- A camera looks at the tip of a pick-up nozzle and must see the chip there as a dark outline. This part is the bright ground behind it, glowing under ultraviolet lamps.
- It lies on a flat aluminium flange, 12 mm across with a 0.1 mm bevel at the rim. The flange face is the datum.
- A steel tube, 1.3 mm across, rises from the flange's centre to 6.4 mm. The part must pass over it.
- The tube's socket has a bevelled mouth 1.9 mm across, whose edge should not show.
- The glowing face must be 12 mm across and lie 6.2 to 6.4 mm behind the tube's end.
- It moves with the nozzle, at up to 9 times gravity sideways.
- Users replace it by hand when it dims, without tools.
- Quantity: 5,000 a year.

Replacement by hand decides against paint, and the height leaves at most 0.2 mm for the part. A self-adhesive PET film with fluorescent dye, 0.1 mm thick including its adhesive, fits both. It needs no other fastening and weighs about 0.016 g, so at 9 times gravity the adhesive carries only 1.4 mN.

The disc is 12 mm across with a 1.5 mm hole. The hole clears the tube by 0.1 mm all round, so the film slides down without catching and is never more than 0.1 mm off centre. It is also small enough to cover the edge of the 1.9 mm socket mouth, though the narrow gap round the tube stays open.

Rim and hole are die-cut in one stroke, which keeps them concentric, and the disc stays on its liner until it is used. The cost of a full 12 mm face is that the rim reaches 0.1 mm past the flat of the flange, over the bevel, and 0.2 mm on one side if the disc sits off centre.

The part in build123d (millimetres):

```python
"""Fluorescent disc."""

from build123d import *

FLANGE_D = 12.0
DISC_T = 0.1  # with its adhesive
DISC_HOLE_D = 1.5  # the tube centres the disc within 0.1

with BuildPart() as disc:
    with BuildSketch():
        Circle(FLANGE_D / 2)
        Circle(DISC_HOLE_D / 2, mode=Mode.SUBTRACT)
    extrude(amount=DISC_T)

result = disc.part
```
